- Lower friction plate of a small slip clutch that protects a robot thumb's drive; 20 a year.
- It lies between a brass gear's web, which has a 16 mm bore and slips on it, and a disc spring 18 mm across that presses with 427 N.
- It must turn with the shaft, so that a slipping gear never drags on the spring and the nut behind it.
- The shaft there is 15.97 mm across, with two flats 11 mm apart. Its step lies 0.65 mm from the web's face, on the spring's side, and the spring must not touch it.
- The gear's recess is 19 mm across.
- The spring is a nested pair, 1.5 mm high when free and 0.9 mm when flat, and gives its 427 N when pressed in by 0.45 mm. The nut behind it stops on a spacer, 1.2 mm beyond the shaft's step.
- Greased. Friction on the face: up to 443 N mm.

The washer needs a flat face, an opening that can't rotate on the shaft, and little else. I laser-cut it from stainless 304 sheet and tumble it to take off the burr.

Thickness is the one size that can spoil the clutch. From the web to the nut there are 1.85 mm, so a 0.8 mm sheet leaves the spring 1.05 mm and presses it in by the right 0.45 mm. A 0.6 mm sheet would cost about a fifth of the force, and a 1 mm sheet would press the spring flat before the nut met its spacer. The 0.8 mm sheet also stands 0.15 mm proud of the shaft's step, which keeps the spring off it.

The opening follows the shaft with 0.1 mm of play a side: 16.2 mm round and 11.2 mm across the flats. The flats meet the shaft about 11.5 mm apart, so 443 N mm loads them with only some 40 N.

The rim is 18.6 mm. It supports the spring's whole 18 mm edge and stays 0.2 mm clear of the recess.

The model, in FreeCAD:

```python
"""Clutch washer. Its two flats turn it with the shaft, so that a slipping gear can't undo the nut."""

import FreeCAD as App
import Part
from FreeCAD import Vector

CLUTCH_D = 16
CLUTCH_AF = 11
CLUTCH_T = 0.8
CLUTCH_FLANGE = 18.6

opening = Part.makeCylinder(CLUTCH_D / 2 + 0.1, CLUTCH_T + 2, Vector(0, 0, -1))
opening = opening.common(
    Part.makeBox(2 * CLUTCH_D, CLUTCH_AF + 0.2, CLUTCH_T + 2,
                 Vector(-CLUTCH_D, -(CLUTCH_AF + 0.2) / 2, -1))
)

washer = Part.makeCylinder(CLUTCH_FLANGE / 2, CLUTCH_T).cut(opening)

result = washer
Part.show(result)
```
